- Lets gloved, wet fingers pull a tank's lid off its electrical plugs.
- Datum: the lid's top face, on the axis of the seat.
- The lid is 6 mm acrylic, with a seat 8.3 mm across and 3 mm deep, then a 4.5 mm hole through.
- An M4 x 12 screw comes up from below, and its end stands 6 mm above the datum.
- The pull is 15 N upwards on each knob.
- No metal may lead from inside the tank to the hand.
- Splashes of buffer, mild detergent, 4 to 60 °C.
- 800 a year.

Nylon (PA6) insulates, is tough and takes a tapped thread. The knob is round and 800 a year is few, so it is turned from bar with no mould.

The head is 16 mm across and the whole stands 10.5 mm high. Below the head a neck of 11.5 mm leaves a lip of 2.25 mm all round for fingertips, so the pull doesn't depend on friction. The top edge has a 1.2 mm radius.

An 8 mm spigot, 3 mm long, drops into the lid's seat and takes sideways knocks off the screw.

The M4 hole starts at the spigot's end and is 11.2 mm deep. The screw fills 9 mm of it, with 2.2 mm to spare, and 2.3 mm of nylon closes the top. At 15 N the thread sees 15 / (π x 4 x 9) = 0.13 MPa in shear.

The model, in CadQuery:

```python
"""Knob."""

import cadquery as cq

KNOB_D = 16
KNOB_H = 10.5
KNOB_NECK_D = 11.5
KNOB_NECK_H = 3.5
KNOB_FLARE = 1.5
KNOB_R = 1.2
KNOB_SCREW_D = 4
KNOB_HOLE = 11.2
KNOB_SPIGOT_D = 8
KNOB_SPIGOT_H = 3


def turned(*points):
    """A body of revolution about Z from (radius, height) points."""
    return cq.Workplane("XZ").polyline(points).close().revolve(360, (0, 0), (0, 1))


result = (
    turned((0, 0), (KNOB_NECK_D / 2, 0), (KNOB_NECK_D / 2, KNOB_NECK_H), (KNOB_D / 2, KNOB_NECK_H + KNOB_FLARE), (KNOB_D / 2, KNOB_H), (0, KNOB_H))
    .faces(">Z")
    .edges()
    .fillet(KNOB_R)
    .union(cq.Workplane("XY").circle(KNOB_SPIGOT_D / 2).extrude(-KNOB_SPIGOT_H))
    .cut(cq.Workplane("XY", origin=(0, 0, -KNOB_SPIGOT_H)).circle(KNOB_SCREW_D / 2).extrude(KNOB_HOLE))
)
```
